An encoder reads a glass disc that turns with a motor's shaft at up to 6000 rpm. This part carries the disc. Z counts from the housing's rear face.
- Shaft end: 5.99 to 5.995 in diameter, z = 3 to 12, with a flat 2.6 from the axis, 4 long, centred at z = 7.7.
- Disc: 31 across, hole 9.2, 1 thick, front face at z = 12.2. It is glued on after being shifted until its track runs true.
- Sensor masks: z = 13.5. The gap of 0.3 to the disc is set with feelers at assembly, then locked; the disc's angle to the shaft must be fixed too.
- Room: a fixed plate up to z = 4, two lamp towers that leave a radius of 8.7 free up to z = 11.4, and a circuit board at z = 15.
- The disc must run true, and the part must come off for service. One per motor, 20,000 a year.

Run-out is the main enemy, so bore, disc seat and spigot are cut in one chucking, in free-turning brass.

The bore is 6 H6, which leaves 0.005 to 0.018 on the shaft: free enough to slide for the gap, close enough to run true. The hub is 7.5 long to the disc's seat and starts at z = 4.7, so it can move 0.7 forward before it meets the plate.

An M3 set screw, 3 mm from the front end, presses on the shaft's flat. It locks the gap, fixes the angle and loosens again for service. A body 13 across gives it 3.5 mm of wall.

A flange 16 across and 1.5 thick backs the glass and passes the lamp towers with at least 0.7 to spare. The spigot is 9.0 in the disc's 9.2 hole, so the disc can shift 0.1 each way while its track is centred.

CAD program (FreeCAD, mm):

```python
"""Disc hub. Here z = 0 is its front end, which sits 4.7 behind the housing's rear face."""

import FreeCAD as App
import Part
from FreeCAD import Vector

SHAFT_BREAK = 0.3
HUB_D, HUB_BORE, HUB_L, HUB_FLANGE, HUB_FLANGE_T, HUB_SPIGOT, HUB_SPIGOT_L, HUB_SCREW_Z = 13, 6, 7.5, 16, 1.5, 9, 1.3, 3


def section(points):
    """Half section (radius, z) of a round body."""
    corners = [Vector(r, 0, z) for r, z in points]
    return Part.Face(Part.makePolygon(corners + corners[:1]))


r, bore, small, end = HUB_D / 2, HUB_BORE / 2, SHAFT_BREAK, HUB_L + HUB_SPIGOT_L
hub = section([(bore + small, 0), (r - small, 0), (r, small), (r, HUB_L - HUB_FLANGE_T), (HUB_FLANGE / 2, HUB_L - HUB_FLANGE_T), (HUB_FLANGE / 2, HUB_L),
               (HUB_SPIGOT / 2, HUB_L), (HUB_SPIGOT / 2, end - small), (HUB_SPIGOT / 2 - small, end), (bore, end), (bore, small)])
hub = hub.revolve(Vector(0, 0, 0), Vector(0, 0, 1), 360)

# M3 for the set screw
hub = hub.cut(Part.makeCylinder(3 / 2, r + 1, Vector(0, 0, HUB_SCREW_Z), Vector(1, 0, 0)))

result = hub
Part.show(result)
```
